If the circlip on a motor's shaft fails, something else must stop the propeller from drawing the shaft out forwards with 315 N. This piece is that second stop. Its datum is the circlip's rear face; the 14.99 mm shaft ends 6 mm behind it, and the last 5 mm have two opposite flats, 14 mm apart. The firewall is 7.5 mm behind the datum, and the shaft can shift towards it by 0.4 mm. A fixed bore of 30 mm surrounds the place. In front of the circlip, which is 1 mm thick, a shim of 21 mm outside diameter and 0.5 mm thickness lies against the bearing's turning inner ring. The shaft turns at about 9,600 rpm in open air, and the piece must come off again for a change of bearings. Needed: 300 a year.

It has to come off for service, so I use a ring with two set screws on the shaft's flats. They stand opposite each other, which keeps the ring in balance.

The length of 6 mm runs from the circlip to the end of the shaft and comes no nearer to the firewall than the shaft does. The M4 threads sit in the middle of that length, over the flats. An outside diameter of 24 mm lets screws 5 mm long end flush: 7 mm to the flat plus 5 mm is the ring's radius. It also leaves 3 mm to the fixed bore. The 15.1 mm bore slides over the shaft.

I turn it from 11SMnPb30, which cuts and taps easily, drill both threads in one pass through a jig, and zinc-plate it. The flats run out at the shaft's end, so against a forward pull only the screws' friction holds. That must be proved by a pull test at more than 315 N. Both screws get thread lock, so that they don't work loose as the motor shakes.

CAD program (CadQuery, mm):

```python
"""Shaft collar. z = 0 is its rear face, at the shaft's end; z runs forward, to the circlip's rear face at z = 6."""

import cadquery as cq

EDGE = 0.3
SPACER_BORE = 15.1
COLLAR_D, COLLAR_L = 24, 6

collar = (
    cq.Workplane("XY")
    .circle(COLLAR_D / 2)
    .circle(SPACER_BORE / 2)
    .extrude(COLLAR_L)
    .edges("%CIRCLE")
    .chamfer(EDGE)
)
screw_hole = (
    cq.Workplane("XZ", origin=(0, 0, COLLAR_L / 2))
    .circle(4 / 2)  # tapped M4
    .extrude(COLLAR_D, both=True)
)
collar = collar.cut(screw_hole)

result = collar
```
